Each suspension arm of our delivery robot swings on a fixed 12 mm pin, and the pin needs a seat in the frame at both ends. Please design that seat.

Measure along the pin from the middle of the arm. The arm with its bushes reaches 86.7 mm each way. The frame post, a square steel tube of 40 mm with 2 mm walls, stands from 90 to 130 mm, and the pin passes through its middle. A retaining clip sits on the pin from 143.6 mm.

A kerb strike puts 1.3 kN across the pin at about 81 mm. The pin must neither turn nor rattle, since only the bushes may wear, and it must come out for service. The two seats of one arm have to line up although the frame is welded. Expect rain and road salt. We need 320 a year.

Two 2 mm tube walls are a poor seat for a pin that must not rattle, so I pass a thick-walled sleeve through the post and weld it to both. It is S235 like the post, 22 mm outside, and sawn from tube.

It runs from 87 to 143 mm, so it is 56 mm long. That leaves the arm 0.3 mm at each end and the clip 0.6 mm. The inner end stands 3 mm out of the post and the outer end 13 mm, which gives both welds a shoulder.

Welding pulls the frame, so the bore is finished afterwards: both sleeves of an arm are reamed in line to 12.03 mm. An M5 set screw, 6 mm from the outer end, clamps the pin. There it lies 7 mm beyond the post's face, where a key reaches it, and the 5 mm wall gives it about six turns of thread. The sleeve is coated with the frame, with plugs in its bore and its thread: a coat of about 0.06 mm on each wall would close the 0.03 mm that the pin has to slide in. The bore stays bare, so it is greased when the pin goes in, or salt would seize the two.

The model, in OpenSCAD:

```openscad
// Pivot sleeve. Its inner face lies on z = 0; a set screw in its outer end clamps the pivot pin.

$fn = 96;

SLEEVE_D = 22;
SLEEVE_L = 56;
SLEEVE_BORE = 12.03;
SET_SCREW_D = 5;
SET_SCREW_IN = 6;
eps = 0.01;

difference() {
    cylinder(d = SLEEVE_D, h = SLEEVE_L);
    translate([0, 0, -eps])
        cylinder(d = SLEEVE_BORE, h = SLEEVE_L + 2 * eps);
    translate([0, 0, SLEEVE_L - SET_SCREW_IN])
        rotate([0, 90, 0])
            cylinder(d = SET_SCREW_D, h = SLEEVE_D);
}
```
